A small camera drone has a video encoder chip that gives off 1.5 W, and this part takes that heat out through the belly. The chip's face is 12 x 12 mm and looks down; take its centre as datum. Below it, the belly cover has a window of 16.7 x 20.8 mm, the longer side fore and aft, centred 1 mm toward the tail. The cover's outer face lies 4.0 mm below the chip, and nothing may stand out beyond it. Sockets on the chip's board begin 10 mm ahead of the datum and hang as low as the chip's face.

Air moves through the body from nose to tail in flight. On the ground there is almost none. Every gram counts. We need 20,000 a year for dry outdoor use up to 35 °C.

The heat enters over 12 x 12 mm and has to spread to a larger surface within 4 mm of height. Aluminium 6063-T6 conducts well and extrudes into thin fins, so the part is one constant section, sawn to 20 mm and anodised.

The section is 15.9 mm wide, which leaves 0.4 mm all round in the window. Its base is 0.9 mm thick and carries six fins, 0.9 mm thick and 2.8 mm high, at 3 mm pitch. The total of 3.7 mm leaves 0.3 mm to the cover's face, part of which the thermal tape takes.

The fins run fore and aft, with the air. They raise the cooled surface from 318 mm² to about 990 mm². The volume is 589 mm³, so the piece weighs 1.6 g. The flat back takes thermal tape. Still air on the ground is the hard case. There a surface sheds about 10 W/m²K, so 990 mm² sheds 0.01 W/K, and 1.5 W would heat the fins alone by some 150 K, to 185 °C on a 35 °C day. The chip's board takes a share, but the part cannot carry the full 1.5 W on the ground, and the window and the 4 mm of height leave no room for enough surface. At 0.35 W the fins, within a finger's reach, rise by 35 K, to about 70 °C. So the designer of the chip's board is asked to have the encoder drop to 0.35 W whenever the rotors stand still. The chip's temperature there has to be measured.

The model, in build123d:

```python
"""Heat spreader. The origin is the middle of its flat back, 1 mm toward the tail from the middle of the chip's face; -y is down and +z points to the nose."""

from build123d import *

SPREADER = (15.9, 20, 0.9)
FINS = 6
FIN_PITCH = 3
FIN_H = 2.8


def spreader_section():
    """Base on y = 0, fins toward -y."""
    width, _, wall = SPREADER
    corners = [(width / 2, 0), (-width / 2, 0)]
    for k in range(FINS):
        x = k * FIN_PITCH - width / 2
        corners += [(x, -wall)] * (k > 0) + [(x, -wall - FIN_H), (x + wall, -wall - FIN_H)] + [(x + wall, -wall)] * (k < FINS - 1)
    return [(round(x, 2), round(y, 2)) for x, y in corners]


with BuildPart() as spreader:
    with BuildSketch():
        Polygon(*spreader_section(), align=None)
    extrude(amount=SPREADER[1] / 2, both=True)

result = spreader.part
```
